The exciter is the small generator that feeds the main alternator's rotor. Its fixed iron ring has eight inward poles with a coil on each. This part insulates the coils from the iron in the window between two poles. Eight windows a set make 4,800 a year.

Take the shaft's axis and the window's centre line as datums. The poles stand 22.5° to either side. Each has a body 30 mm wide, which runs inward from the ring at radius 122 mm to a shoe. The shoe's back is 96 mm from the axis, measured along the pole, and 50 mm wide. The iron is 40 mm long. Each coil fills 12 mm beside the pole body, and its ends pass at least 4 mm clear of the iron.

The coils are fed from a rectified 277 V phase, so they can see 277 × 1.41 = 390 V against the earthed iron. They are wound in place over the insulation, then varnished.

The window has five iron faces: two shoes, two pole flanks and the ring. One folded strip covers them all. Lining each pole flank on its own would take sixteen pieces and leave a joint at the back of every window, where a wire could reach the iron.

It is aramid paper 0.5 mm thick, which insulates well above 390 V and withstands the wire being pulled over it. The blank is flat, so a rule die cuts it, and the folds are creased afterwards.

On each shoe the strip runs to 28 mm from the pole's centre line. That is 3 mm past the iron's edge and just beyond the 12 mm coil, so no turn rests on a bare corner. Across the ring it follows two straight runs with a slight fold in the middle instead of a curve.

The strip is 44 mm long, so 2 mm stands out at each end of the iron. The coil ends still clear that cuff by 2 mm.

The part in build123d (millimetres):

```python
"""Exciter pole liner. Lines the window between two poles: their shoes, their flanks and the yoke."""

import math
from build123d import *

POLE_LINER_T = 0.5
EXCITER_X = (-682, -642)
EXCITER_D = 280
EXCITER_POLE_W = 30
EXCITER_SHOE_R = 96
EXCITER_COIL = (12, 20)
EXCITER_YOKE = 18
EXCITER_CUFF = 2
WAYS = {"x": Vector(1, 0, 0), "y": Vector(0, 1, 0), "z": Vector(0, 0, 1)}
X, Y, Z = WAYS.values()


def grown(span, by):
    return (span[0] - by, span[1] + by)


def outline(points):
    corners = []
    for before, here, after in zip([points[-1], *points], points, [*points[1:], points[0]]):
        at, radius = Vector(*here[:2]), here[2] if len(here) > 2 else 0
        if radius:
            back, on = ((Vector(*p[:2]) - at).normalized() for p in (before, after))
            half = math.radians(back.get_angle(on)) / 2
            corners.append((at + back * (radius / math.tan(half)), at + (back + on).normalized() * (radius / math.sin(half) - radius), at + on * (radius / math.tan(half))))
        else:
            corners.append((at,))
    with BuildSketch() as sketch:
        with BuildLine():
            for corner, following in zip(corners, [*corners[1:], corners[0]]):
                if len(corner) == 3:
                    ThreePointArc(*corner)
                if (corner[-1] - following[0]).length > 1e-6:
                    Line(corner[-1], following[0])
        make_face()
    return sketch.sketch


def strip(points, t, radius):
    """The section of bent sheet from its middle line, with inside radii."""
    spots = [Vector(*p[:2]) for p in points]
    runs = [(b - a).normalized() for a, b in zip(spots, spots[1:])]
    faces = {1: [], -1: []}
    for point, at, before, after in zip(points, spots, [runs[0], *runs], [*runs, runs[-1]]):
        turn, inside = before.cross(after).Z, point[2] if len(point) > 2 else radius
        shift = Z.cross(before + after) * (t / 2 / (1 + before.dot(after)))
        for side, face in faces.items():
            corner = at + shift * side
            face.append((corner.X, corner.Y, 0 if abs(turn) < 1e-9 else inside + t * (turn * side < 0)))
    return outline(faces[-1] + faces[1][::-1])


def prism(sketch, axis, span, mode=Mode.ADD):
    plane, way = ({"x": Plane.YZ, "y": Plane.XZ, "z": Plane.XY}[axis], WAYS[axis]) if isinstance(axis, str) else (axis, axis.z_dir)
    extrude(sketch.moved(Pos(way * min(span)) * plane.location), amount=max(span) - min(span), dir=way, mode=mode)


def fold(points, axis, span, t, radius=None):
    prism(strip(points, t, radius or t), axis, span)


half, yoke = POLE_LINER_T / 2, EXCITER_D / 2 - EXCITER_YOKE
shoe, flank = EXCITER_SHOE_R + half, EXCITER_POLE_W / 2 + half
side = [tuple(Vector(at).rotate(Axis.Z, 22.5))[:2] for at in ((flank + EXCITER_COIL[0] + 1, shoe), (flank, shoe), (flank, yoke - 1.5))]
with BuildPart() as part:
    fold([*side, (0, yoke - half), *((-y, z) for y, z in side[::-1])], "x", grown(EXCITER_X, EXCITER_CUFF), POLE_LINER_T)

result = part.part
```
